- Carries four upward-looking pallet sensors in a row across a roller deck, so that they come out as one unit.
- Datum: the strip's centre, on a flat sheet deck 1600 mm wide between the vehicle's side faces.
- Sensors stand on the centreline at -601, -273, 55 and 382 mm. Each has a bracket, welded on, whose 32 mm wide leg meets the strip 25 to 28 mm to one side.
- Each sensor's lead goes straight down, through a rubber grommet for a 10 mm hole in 3 mm sheet. The deck has a 20 mm hole under each sensor, which clears the grommet's lower lip and passes the lead.
- M5 threads lie below the deck at ±26 mm along the vehicle, ±770 mm across.
- Roller undersides are 45 mm above the deck.
- Load: 100 N from a careless hand on a sensor. 100 a year.

The deck supports the strip along its whole length, so it needs no folds for stiffness. It is S235, 3.04 mm thick: the gauge that the grommets fit, and a sound base for welding the bracket legs.

The width of 88 mm leaves 16 mm outside each leg for the weld, and 15 mm beside the screw holes. At 1598 mm long it stops 1 mm short of each side face. The screws are at the very ends, where the threads are, so four of them free the whole row once the rollers are out.

The blank is laser cut with four 5.5 mm screw holes and four 10 mm grommet holes. Its edges are broken 0.3 mm by hand, because the ends lie open at the load's mouth. Brackets are welded on before powder coating.

The part in CadQuery (millimetres):

```python
"""Sensor strip."""

import cadquery as cq

STRIP = 3.04
CLEAR = {3: 3.4, 4: 4.5, 5: 5.5, 6: 6.6, 8: 9, 10: 11}
EDGE_BREAK = 0.3  # sheets in reach of a hand that are too large to tumble are dressed with a flap disc before they are welded or coated
WIDTH = 1600
STRIP_W = 88
STRIP_SCREW_DX = 26
STRIP_SCREW_Y = 770
STRIP_HOLES = [(i * STRIP_SCREW_DX, k * STRIP_SCREW_Y) for i in (-1, 1) for k in (-1, 1)]
GROMMET_HOLE = 10
ROLLERS = 15
ROLLER_PITCH = 109.25
ROLLER_YS = [(k - (ROLLERS - 1) / 2) * ROLLER_PITCH for k in range(ROLLERS)]
EYE_YS = [ROLLER_YS[k] + ROLLER_PITCH / 2 for k in (1, 4, 7, 10)]

result = (
    cq.Workplane("XY")
    .box(STRIP_W, WIDTH - 2, STRIP, centered=(True, True, False))
    .edges("|Z")
    .fillet(2)
    .faces(">Z")
    .workplane(origin=(0, 0, 0))
    .pushPoints([(0, y) for y in EYE_YS])
    .hole(GROMMET_HOLE)
    # the outline and the grommet holes are dressed, the screw holes stay sharp
    .faces("<Z or >Z")
    .edges()
    .chamfer(EDGE_BREAK)
    .faces(">Z")
    .workplane(origin=(0, 0, 0))
    .pushPoints(STRIP_HOLES)
    .hole(CLEAR[5])
)
```
